- One of two free-running rear wheels under a light battery toy.
- Both wheels turn together with a plain 2 mm steel axle, on which they are pressed.
- The axle's centre is 7.5 mm above the floor when the toy stands level.
- The wheel runs through an opening in the floor plate, 15.6 mm long and 5.1 mm wide, centred on it.
- Load: about 1 N in play, more when a child leans on the toy.
- Runs on carpet, wood and table tops, and must not mark them.
- Two per toy, 400,000 a year.

The axle height sets the diameter at 15 mm. The width is 4 mm, which leaves about 0.5 mm to each side of the opening.

PP is cheap, light and tough enough for 1 N, and it leaves no marks. A solid disc would cool slowly and sink, so the wheel is dished: a 1.4 mm web closes one face, with a rim about 1.3 mm thick and a hub 4.6 mm across. The hub runs the full 4 mm width, to keep the wheel square on the axle.

The bore is 1.92 mm, 0.08 under the axle, a firm press fit on the plain steel. Should it loosen, the wheel only turns on the axle, and the sides of the opening keep it in place; no key or cap is needed. Both mouths of the bore have a 0.3 mm lead-in, so the wheel can be pressed on either way round. The tread tapers by 0.08 mm in radius for release from the mould.

CAD program (CadQuery, mm):

```python
"""Trailing wheel."""

import cadquery as cq

WALL, RIB = 1.4, 1.2
TIGHT = 0.08
LEAD_IN = 0.3
TRAIL_WHEEL_R = 7.5
TRAIL_WHEEL_W = 4
SHAFT_D = 2


def road_wheel(d, width, fit=-TIGHT):
    """A dished wheel for a 2 mm axle, along z from its closed face."""
    bore = (SHAFT_D + fit) / 2
    profile = [
        (bore + LEAD_IN, 0),
        (d / 2 - LEAD_IN, 0),
        (d / 2 - 0.08, LEAD_IN),
        (d / 2, width - LEAD_IN),
        (d / 2 - LEAD_IN, width),
        (d / 2 - RIB - 0.1, width),
        (d / 2 - RIB - 0.2, WALL),
        (2.4, WALL),
        (2.3, width),
        (bore + LEAD_IN, width),
        (bore, width - LEAD_IN),
        (bore, LEAD_IN),
    ]
    return cq.Workplane("XZ").polyline(profile).close().revolve(360, (0, 0, 0), (0, 1, 0))


def make_trailing_wheel():
    return road_wheel(2 * TRAIL_WHEEL_R, TRAIL_WHEEL_W)


result = make_trailing_wheel()
```
